Front wall of the arm's shoulder gearbox. It holds the front bearings of three worms that lie side by side above their wheels.

Datum is the shoulder axis: x forward, y left, z up. The worms run along x at y = −68, 0 and 68, z = 74.8. They are 41.1 mm across and go in from the front. Their 7004 bearings (42 mm outside) stand from 66 to 78. A cap closes each at x = 81, with six M5 screws on a 54 mm circle. The wheels turn about the datum with a 61.7 mm radius.

The side plates' inner faces are at y = ±103. Each has an upright groove 10.1 mm wide and 4.2 mm deep at x = 71, with countersunk M6 holes at z = −12, 38 and 88. The box's lid is at z = 108; a pan meets the wall at z = −24.

Each worm can push with 6.6 kN, and all three may push the same way. Grease inside, rain outside. Eight a year.

Up to 20 kN pushes on the middle of this wall and has to reach the side plates. Screws into the ends alone would carry it in shear, so I give each end a tongue 10 mm thick and 4 mm long that stands in the side plate's groove. Three M6 screws an end only hold the joint closed.

The wall is 15 mm thick, but the three 42 mm bores weaken it just where the load is. Two ribs on the inside carry the thrust past them. The upper one, at z = 98 to 108, is 26 mm deep and clears the worms by 2.7 mm as they go in. The lower one, at z = 37 to 49, can be only 12 mm deep, because the wheels turn below it; they clear it by about 4 mm.

Low down there is no bearing, so a 9 mm deep pocket saves 0.16 kg. The piece is milled from solid 6061, with all three bores made in one setting.

The part in CadQuery (millimetres):

```python
"""Cap wall."""

import math
import cadquery as cq


def worm_radius(module):
    return module / 2 / math.sin(math.radians(LEAD_ANGLE))


def wheel_radius(module, teeth):
    return module * teeth / 2 / math.cos(math.radians(LEAD_ANGLE))


LEAD_IN = 0.5
COARSE = {3: 0.5, 4: 0.7, 5: 0.8, 6: 1.0, 8: 1.25, 10: 1.5, 12: 1.5, 16: 1.5}  # M12 and M16 are the fine threads of cable glands
LEAD_ANGLE = 4.9
BIG_MODULE = 3
SHOULDER_TEETH = 38
WORM_IN = 66
WORM_OUT = 81
WORM_SEAT = 42
CAP_PCD = 54
BOX_Y = 103
BOX_TOP = 108
BOX_KNEE = -24
WORM_Z = wheel_radius(BIG_MODULE, SHOULDER_TEETH) + worm_radius(BIG_MODULE)
WORM_ROWS = (-68, 0, 68)
WALL_SCREWS = (-12, 38, 88)
TENON, TENON_THICK = 4, 10  # the walls stand in grooves of the sides, which take the worms' thrust
WALL_RIBS = [(BOX_TOP - 10, BOX_TOP, 26), (37, 49, 12)]  # from, to and depth: they carry the worms' thrust past the bores to the sides
SIDES = {"right": -1, "left": 1}


def slab(x, thick, half_width, low, high):
    return cq.Workplane(origin=(x, 0, low)).box(thick, 2 * half_width, high - low, centered=(False, True, False))


def tap(places, m, depth):
    """A blind tapped hole, drilled three pitches deeper."""
    core = round(m - COARSE[m], 1)
    return places.cboreHole(core, m, depth, depth + 3 * COARSE[m])


def make_cap_wall():
    wall = slab(WORM_IN, WORM_OUT - WORM_IN, BOX_Y, BOX_KNEE, BOX_TOP)
    wall = wall.union(slab(WORM_IN, TENON_THICK, BOX_Y + TENON, BOX_KNEE, BOX_TOP))
    for low, high, depth in WALL_RIBS:
        wall = wall.union(slab(WORM_IN - depth, depth, BOX_Y, low, high))
    wall = wall.cut(slab(WORM_IN, 9, 86, -14, 24).edges("|X").fillet(10))
    for y in WORM_ROWS:  # a 7004 bearing's bore, with the holes for the cap round it
        row = cq.Workplane("YZ", origin=(WORM_OUT, y, WORM_Z))
        wall = wall.copyWorkplane(row).pushPoints([(0, 0)]).cskHole(WORM_SEAT, WORM_SEAT + 2 * LEAD_IN, 90)
        wall = tap(wall.copyWorkplane(row).polarArray(CAP_PCD / 2, 0, 360, 6), 5, 9.5)
    for s in SIDES.values():
        end = cq.Workplane(cq.Plane(origin=(WORM_IN + TENON_THICK / 2, s * (BOX_Y + TENON), 0), xDir=(0, 0, 1), normal=(0, s, 0)))
        wall = tap(wall.copyWorkplane(end).pushPoints([(z, 0) for z in WALL_SCREWS]), 6, 10)
    return wall


result = make_cap_wall()
```
